- Connects a small propeller to a sealed electric motor under water.
- Datum: the motor's nose face. A stainless shaft of 3.175 mm stands out 5.5 mm, with a flat 1.2 mm from its axis.
- The propeller's hub has an M4 threaded insert, 8 mm long, with 2.5 mm of free hole beyond it. Behind the insert is a recess of 9.4 mm bore, 5 mm deep, with a notch 3.4 mm wide for a key, centred 4 mm from the recess floor.
- Torque: 0.036 N m running, 0.09 N m if the propeller jams. Thrust: 5 N. Both act in either direction.
- Must not rub on the nose, and must come off the shaft with a hand key.
- Chlorinated and sea water.
- 48 a year.

It is a collar at one end and a stud at the other, both on one axis, so I turn it from brass bar. Brass cuts cleanly and does not rust, but common free-cutting brass loses its zinc in chlorinated and sea water and grows weak. So the bar must be a dezincification-resistant brass, CW602N.

The collar is 9 mm across to enter the hub's recess and 7 mm long. Its 3.2 mm bore takes 5 mm of the shaft, which leaves 0.5 mm to the nose.

An M3 hole, 3 mm from the collar's open end, takes a set screw onto the flat. It lines up with the hub's notch, so a key reaches it with the propeller on. The flat is only 1.04 mm wide either side of centre, so a jam puts about 0.09 / 0.00104 = 87 N on the screw. The thick collar wall gives that screw about five turns of thread and keeps it below the surface.

The M4 stud is 9.5 mm long and passes right through the insert. Thread locker keeps the two together when the motor reverses. A 3 mm relief at its root lets the insert seat on the collar. At that neck a jam gives 17 MPa in shear.

The model, in OpenSCAD:

```openscad
// Shaft adapter. Collar for the motor's 3.175 shaft, with an M3 set screw hole and an M4 stud.
// z runs from the collar's open end, which lies 0.5 off the motor's nose, toward the stud's tip.

$fn = 96;
eps = 0.01;

lead_in = 0.6;
m3 = 3;
m4 = 4;
drill_point = 0.3;  // height of a 118 degree point, in diameters
collar_d = 9;
collar_l = 7;
collar_bore = 3.2;
collar_depth = 5;
set_screw_z = 3;
stud_l = 9.5;
relief_d = 3;
relief_w = 1.6;

end = collar_l + stud_l;
edge = lead_in / 2;

module body() {
    rotate_extrude()
        polygon([
            [0, 0],
            [collar_d / 2 - edge, 0],
            [collar_d / 2, edge],
            [collar_d / 2, collar_l - edge],
            [collar_d / 2 - edge, collar_l],
            [relief_d / 2, collar_l],
            [relief_d / 2, collar_l + relief_w],
            [m4 / 2, collar_l + relief_w],
            [m4 / 2, end - lead_in],
            [m4 / 2 - lead_in, end],
            [0, end]
        ]);
}

// Blind hole with a lead-in at its mouth, which ends in the drill's point.
module bore() {
    rotate_extrude()
        polygon([
            [0, -eps],
            [collar_bore / 2 + edge + eps, -eps],
            [collar_bore / 2, edge],
            [collar_bore / 2, collar_depth],
            [0, collar_depth + drill_point * collar_bore]
        ]);
}

difference() {
    body();
    bore();
    translate([0, 0, set_screw_z])
        rotate([0, 90, 0])
            cylinder(d = m3, h = collar_d);
}
```
